Design the lower deck of a four-rotor camera drone, 2,000 a year. It also distributes 11.1 V at up to 60 A to the four arm roots. Measured from the centre between the rotors, nose toward -y, each arm root takes two M2.5 screws 21.6 mm apart, centred at (±29, -90.5) and (±56.5, 55.5); the arms point 30° forward and 44.5° rearward of sideways. Six M3 spacers stand at (±15, -66), (±26.8, 124.5) and (±26.8, 167.3). Four damper balls need 6 mm holes at (±19, -52) and (±19, 2). A 43 × 76 mm battery, centred at y = 55.5, is held by a 16 mm strap with an 8.2 mm thick plug on its +x side, against a stop with M3 screws at (±7, 7.5). A camera mount uses seven 6.5 mm keyholes: x = 0 and ±24.5 at y = -138.5, and ±24.5 at -123.5 and -108.5. The two 3.5 mm main leads are soldered to the upper face, plus at (8, -28) and minus at (8, -46), and held by a cable tie at (29, -38). The power module's 10 mm strap passes through a slot at (27, -2), and two push-in aerial stays need 3 mm holes at (±39.5, -67.5). Each arm puts up to 71 N into the deck's plane.

The deck has to carry load in its plane and current over its area, so a circuit board does both. I use 1.6 mm FR4 with heavy copper, plus on one face and minus on the other, etched, drilled and routed to shape without tooling. 71 N on two 2.5 mm screws in 1.6 mm laminate is 71 / (2 × 2.5 × 1.6) = 9 MPa of bearing pressure, which is low.

The program gives the laminate, and the board's artwork gives the copper. Every steel screw passes from face to face, so a head on one pole and a spacer, a brass insert or the aluminium battery stop on the other would short the pack. On both faces I therefore have the copper etched away in 8 mm circles round the M3 screw holes and 6.5 mm circles round the M2.5 ones, and 0.5 mm back from every edge. That leaves (8 - 5.7) / 2 = 1.15 mm of bare laminate round an M3 button head, and (6.5 - 4.5) / 2 = 1 mm round an M2.5 cap head. On the upper face the copper also goes from a 26 × 17 mm field centred at (0, 9), under the stop's 24 × 15 mm foot. Solder mask alone will not do there, as the metal scrapes through it.

All leads, the arms' too, are soldered from above, so plus takes the upper face and minus the lower. Each minus pad must then be an island, 0.5 mm clear of the plus copper round it and joined to the lower face by plated vias. At 2 A for each 0.5 mm via, the main minus pad needs 60 / 2 = 30, which fit a 10 × 7 mm pad in five rows of six at 1.2 mm pitch, and each arm's minus pad needs 15 / 2, so 8.

The outline follows its neighbours: 58 mm wide under the camera, 75 mm at the waist beside the dampers, facets square to the rear arms, and a narrow tail with a round ear at each of its spacers. Arm holes are 2.7 mm and spacer holes 3.2 mm, so that all screws find their threads. The strap slot on the +x side lies 8.2 mm further out than the other, which leaves room for the plug beside the battery. Each keyhole has a 2 mm slot, through which a damper's neck is pulled in.

The part in CadQuery (millimetres):

```python
"""Bottom plate. Camera deck, battery tray and power distribution board in one."""

import math

import cadquery as cq

SIDES = (1, -1)
PLATE = 1.6
FRONT_ROOT, REAR_ROOT = (29, -90.5, -30), (56.5, 55.5, 44.5)  # x, y and heading of the arm roots on the +x side
ARM_STEP, ROOT_HALF = 5, 14.9
POST_SCREWS = [(0, 10.8), (0, -10.8)]
ARM_SCREW_HOLE, SPACER_HOLE = 2.7, 3.2
BOTTOM_WAIST = (37.5, -27)
TAIL_HALF, TAIL_END, EAR_R = 24.3, 171.5, 4.2
TAIL_SPACERS = [(s * 26.8, y) for y in (124.5, 167.3) for s in SIDES]
NOSE_SPACERS = [(s * 15, -66) for s in SIDES]
NOSE_HALF, NOSE_END, KEYHOLE_D, KEYHOLE_X, KEYHOLE_Y, KEYHOLE_PITCH = 29, -143.5, 6.5, 24.5, -138.5, 15
BOARD_CROSS = 32
WINDOW = (25, 14.5, 2.5)
TAIL_WINDOW_YS = (98, 115.8)
TAIL_SLOT_X, STRAP_SLOT_W = 19.3, 3.6
MAIN_D, LEAD_TIE = 3.5, (29, -38)  # the 14 AWG leads are tied to the deck ahead of their pads
AERIAL_ROOT = (39.5, -67.5)
TAPE_T = 1
TIE_T = 0.9
PILOT_Y = -25
PILOT_CASE = (45, 71)
DAMPERS = [(sx * 19, PILOT_Y + sy * 27) for sx in SIDES for sy in SIDES]
DAMPER_HOLE = 6
STOP_T = 2
STOP_GAP = 4
STOP_HOLES = [(s * 7, 9) for s in SIDES]
STOP_Y = PILOT_Y + PILOT_CASE[1] / 2 + STOP_GAP + STOP_T
STOP_SCREWS = [(x, STOP_Y - y) for x, y in STOP_HOLES]
BATTERY = (43, 76, 28)
STRAP_W = 16
BATTERY_Y = STOP_Y + TAPE_T + BATTERY[1] / 2
XT60_T = 8.2
MODULE_SEAT = (28, -2)
MODULE_STRAP_W = 10


def on_arm(root, x, y):
    """Where a point of the arm on the +x side lies in plan."""
    c, s = math.cos(math.radians(root[2])), math.sin(math.radians(root[2]))
    return root[0] + x * c - y * s, root[1] + x * s + y * c


ARM_SCREWS = [on_arm(root, x, y) for root in (FRONT_ROOT, REAR_ROOT) for x, y in POST_SCREWS]


def deck_outline(nose, waist):
    """A plate's outline: its nose, the waist's arc, the facets at the rear arms, and the tail with its ears."""
    shoulder = on_arm(REAR_ROOT, ARM_STEP - 0.2, ROOT_HALF + 0.6)
    hip = on_arm(REAR_ROOT, ARM_STEP - 0.2, -ROOT_HALF)
    (ear_x, ear_y), (_, end_ear_y) = TAIL_SPACERS[::2]
    ear_half = math.sqrt(EAR_R**2 - (ear_x - TAIL_HALF) ** 2)
    deck = cq.Workplane("XY").moveTo(0, nose[0][1])
    for point in nose:
        deck = deck.lineTo(*point)
    return (
        deck.threePointArc(waist, hip)
        .lineTo(*shoulder)
        .lineTo(TAIL_HALF, shoulder[1])
        .lineTo(TAIL_HALF, ear_y - ear_half)
        .threePointArc((ear_x + EAR_R, ear_y), (TAIL_HALF, ear_y + ear_half))
        .lineTo(TAIL_HALF, end_ear_y - ear_half)
        .threePointArc((ear_x + EAR_R, end_ear_y), (ear_x, TAIL_END))
        .lineTo(0, TAIL_END)
        .close()
        .extrude(PLATE)
        .edges("|Z")
        .filter(lambda e: e.Center().x > 1 and e.Center().y < TAIL_END - 0.1)
        .fillet(1.8)
        .mirror("YZ", union=True)
        .pushPoints(TAIL_SPACERS + NOSE_SPACERS)
        .circle(SPACER_HOLE / 2)
        .cutBlind(PLATE)
        .pushPoints([(BOARD_CROSS, 0), (-BOARD_CROSS, 0)])
        .circle(1.5)
        .cutBlind(PLATE)
    )


nose = [(NOSE_HALF, NOSE_END), (NOSE_HALF, on_arm(FRONT_ROOT, ARM_STEP, -8.6)[1]), on_arm(FRONT_ROOT, ARM_STEP, 24.5)]
nose_keyholes = [(x, KEYHOLE_Y) for x in (-KEYHOLE_X, 0, KEYHOLE_X)]
side_keyholes = [(s * KEYHOLE_X, KEYHOLE_Y + k * KEYHOLE_PITCH) for s in SIDES for k in (1, 2)]
windows = (
    cq.Workplane("XY")
    .pushPoints([(0, y) for y in (52, *TAIL_WINDOW_YS)])
    .rect(WINDOW[0], WINDOW[1])
    .extrude(PLATE)
    .edges("|Z")
    .fillet(WINDOW[2])
)
# The artwork keeps copper off both faces in 8 mm circles round M3 screws, 6.5 mm round M2.5 screws and 0.5 mm from every edge,
# and off the upper face in a 26 x 17 mm field at (0, 9), under the battery stop
plate = (
    deck_outline(nose, BOTTOM_WAIST)
    .pushPoints([(s * x, y) for x, y in ARM_SCREWS for s in SIDES])
    .circle(ARM_SCREW_HOLE / 2)
    .cutBlind(PLATE)
    # keyholes, open to the nose and the sides
    .pushPoints(nose_keyholes + side_keyholes)
    .circle(KEYHOLE_D / 2)
    .cutBlind(PLATE)
    .pushPoints([(x, y - 4) for x, y in nose_keyholes])
    .rect(2, 8)
    .cutBlind(PLATE)
    .pushPoints([(x + math.copysign(4, x), y) for x, y in side_keyholes])
    .rect(8, 2)
    .cutBlind(PLATE)
    .pushPoints([(0, KEYHOLE_Y + (k - 0.5) * KEYHOLE_PITCH) for k in (1, 2)])
    .slot2D(26, 3.5)
    .cutBlind(PLATE)
    .pushPoints([(0, KEYHOLE_Y + k * KEYHOLE_PITCH) for k in (1, 2)])
    .circle(2.5)
    .cutBlind(PLATE)
    .pushPoints(DAMPERS)
    .circle(DAMPER_HOLE / 2)
    .cutBlind(PLATE)
    .pushPoints([AERIAL_ROOT, (-AERIAL_ROOT[0], AERIAL_ROOT[1])])
    .circle(1.5)
    .cutBlind(PLATE)
    .pushPoints(STOP_SCREWS + [(LEAD_TIE[0], LEAD_TIE[1] + s * (MAIN_D + TIE_T / 2)) for s in SIDES])
    .circle(SPACER_HOLE / 2)
    .cutBlind(PLATE)
    .cut(windows)
    # strap slots
    .pushPoints([(-(BATTERY[0] + STRAP_SLOT_W) / 2, BATTERY_Y), ((BATTERY[0] + STRAP_SLOT_W) / 2 + XT60_T, BATTERY_Y)])
    .slot2D(STRAP_W + 5, STRAP_SLOT_W, 90)
    .cutBlind(PLATE)
    .pushPoints([(MODULE_SEAT[0] - 1, MODULE_SEAT[1])])
    .slot2D(MODULE_STRAP_W + 3, 2, 90)
    .cutBlind(PLATE)
    .pushPoints([(s * TAIL_SLOT_X, y) for s in SIDES for y in (105, 145)])
    .slot2D(34, STRAP_SLOT_W, 90)
    .cutBlind(PLATE)
    .pushPoints([(9, 145), (-9, 145)])
    .slot2D(32, STRAP_SLOT_W, 90)
    .cutBlind(PLATE)
    .pushPoints([(0, 131)])
    .circle(1.5)
    .cutBlind(PLATE)
)

result = plate
```
